Design the body of the pin lock that holds a prosthetic leg on its wearer's liner. It sits between a 50 mm square socket plate below and a flat-bottomed cup above. The plate has an M36 hole on the axis; the adapter screwed into it has a 28 mm bore and ends 1 mm below the plate's top. Datum: underside, on the leg's axis.

What it must take:
- a toothed pin, 9.8 mm across, passing right through on the axis;
- a flat slide, 29 × 19 × 6 mm, its underside at 4.5 mm height, reaching from x = −9 to +20 and moving 6 mm toward −x;
- a spring, 5.5 mm across and 14 mm long when fitted, behind the slide's tail;
- a plastic pin guide, 31.8 mm across and 4.4 mm high, above the slide;
- a plunger guide with an M12 × 1 thread, entering from +x at 7.5 mm height;
- four M6 screws at (±18, ±18) mm;
- an M3 × 5 button-head screw, sunk in the rear face at x = −12 mm and 10 mm height.

The screws limit its height to 16 mm. It carries 1,470 N of weight in walking and about 100 N of pull in swing. Sweat runs down into it. 1,500 a year.

The slide and the pin guide lie one above the other round the pin, so the housing is a 52 mm square block, 15 mm high, whose working pockets open upward. Slide and guide drop in from above and the cup shuts them in. It is milled from 6061-T6 plate, tumbled and anodised.

The slide's pocket is 19.2 mm wide, which gives 0.1 mm of play a side, and runs from x = −15 to +20. Its two ends are therefore the stops of the 6 mm stroke. Above it a 32 mm recess, 4.4 mm deep, takes the guide.

From the side, one line of drilling makes the M12 × 1 thread and a 5.8 mm bore that holds the spring straight. The thread leaves 1.5 mm of metal above and below.

The pin hole opens straight over the adapter's 28 mm bore, which a dome closes at the bottom. Sweat drips down into that, and no channel in the housing can lead it away. The adapter's designer is therefore asked for a 3 mm drain hole through its wall, midway between two of its set screws and with its lower edge 1 mm above the dome's seat. A channel 13 mm wide and 2 mm deep in the housing's underside lets air into the bore. Should the drain hole clog, the sweat runs over through this channel to the rear before it reaches the slide. A pocket 8.5 mm deep, also from below, saves weight; 1.9 mm remains between it and the slide's pocket.

CAD program (FreeCAD, mm):

```python
"""Lock housing."""

import math
import FreeCAD as App
import Part
from FreeCAD import Vector

UP = Vector(0, 0, 1)
DOWN = Vector(0, 0, -1)
AHEAD = Vector(0, 1, 0)
LEFT = Vector(-1, 0, 0)
SIDES = (1, -1)


def tan(angle):
    return math.tan(math.radians(angle))


def drill(at, along, d, depth, tap=0, tap_depth=0, kind="drill"):
    """The solid that a drill removes, with a pointed end unless it is flat."""
    tool = Part.makeCylinder(d / 2, depth, at, along)
    if kind == "drill":
        tool = tool.fuse(Part.makeCone(d / 2, 0, d / 2 / tan(59), at + along * depth, along))
    if tap:
        tool = tool.fuse(Part.makeCylinder(tap / 2, tap_depth, at, along))
    return tool.removeSplitter()


def tapped(at, along, size, depth, pitch):
    """A tapped hole, drilled two pitches deeper than its thread."""
    return drill(at, along, size - pitch, depth + 2 * pitch, size, depth)


FOUR_HOLES = [(18 * a, 18 * b) for a in SIDES for b in SIDES]  # four-hole socket pattern, M6 on a 36 mm square
LOCK_W = 52
LOCK_R = 8
LOCK_T = 15
LATCH_TRAVEL = 6
LATCH_HEAD = 20
LATCH_TAIL = -9
LATCH_FLOOR = -23
SLIDE_W = 19
SLIDE_T = 6
SLIDE_R = 2.5
SLIDE_PLAY = 0.1
SLIDE_Z = (LOCK_T - SLIDE_T) / 2
FUNNEL_D, FUNNEL_Z = 32, SLIDE_Z + SLIDE_T + SLIDE_PLAY
DRAIN_W, DRAIN_H, FLUSH_X, FLUSH_Z, FLUSH_DEPTH = 13, 2, 12, 10, 2.5
LOCK_POCKET, LOCK_POCKET_R, LOCK_POCKET_DEPTH = [(-12, 11.5), (12, 23.5)], 3.5, 8.5  # from below
LOCK_HOLES = [drill(Vector(0, 0, LOCK_T), DOWN, 10, LOCK_T + 0.5), *(drill(Vector(x, y, LOCK_T), DOWN, 6.6, LOCK_T + 0.5) for x, y in FOUR_HOLES)]
LATCH_MOUTH = Vector(LOCK_W / 2, 0, LOCK_T / 2)
LATCH_HOLES = [drill(LATCH_MOUTH, LEFT, 11, 10, 12, 8.2, "flat"), drill(LATCH_MOUTH, LEFT, 5.8, LOCK_W / 2 - LATCH_FLOOR, kind="flat")]
FLUSH_HOLES = [*(drill(Vector(s * FLUSH_X, -LOCK_W / 2, FLUSH_Z), AHEAD, 7, FLUSH_DEPTH, kind="flat") for s in SIDES), tapped(Vector(-FLUSH_X, FLUSH_DEPTH - LOCK_W / 2, FLUSH_Z), AHEAD, 3, 7, 0.5)]


def rounded_block(corner, opposite, low, high, radius):
    """A block between two heights, with its upright edges rounded."""
    (x1, y1), (x2, y2) = corner, opposite
    block = Part.makeBox(x2 - x1, y2 - y1, high - low, Vector(x1, y1, low))
    upright = [e for e in block.Edges if abs(e.Vertexes[0].Z - e.Vertexes[1].Z) > 1e-6]
    return block.makeFillet(radius, upright)


def drain():
    r = DRAIN_W / 2
    a, b = Vector(r, -LOCK_W, 0), Vector(r, 0, 0)
    c, d = Vector(-r, 0, 0), Vector(-r, -LOCK_W, 0)
    edges = [
        Part.LineSegment(a, b).toShape(),
        Part.Arc(b, Vector(0, r, 0), c).toShape(),
        Part.LineSegment(c, d).toShape(),
        Part.LineSegment(d, a).toShape(),
    ]
    return Part.Face(Part.Wire(edges)).extrude(UP * DRAIN_H)


def housing_blank():
    half = LOCK_W / 2
    slide_half = SLIDE_W / 2 + SLIDE_PLAY
    housing = rounded_block((-half, -half), (half, half), 0, LOCK_T, LOCK_R)
    housing = housing.cut(Part.makeCylinder(FUNNEL_D / 2, LOCK_T, Vector(0, 0, FUNNEL_Z), UP))
    housing = housing.cut(rounded_block((LATCH_TAIL - LATCH_TRAVEL, -slide_half), (LATCH_HEAD, slide_half), SLIDE_Z, LOCK_T, SLIDE_R))
    housing = housing.cut(drain())
    housing = housing.cut(rounded_block(*LOCK_POCKET, 0, LOCK_POCKET_DEPTH, LOCK_POCKET_R))
    return housing.removeSplitter()


housing = housing_blank()
for hole in LOCK_HOLES + LATCH_HOLES + FLUSH_HOLES:
    housing = housing.cut(hole)

result = housing.removeSplitter()
Part.show(result)
```
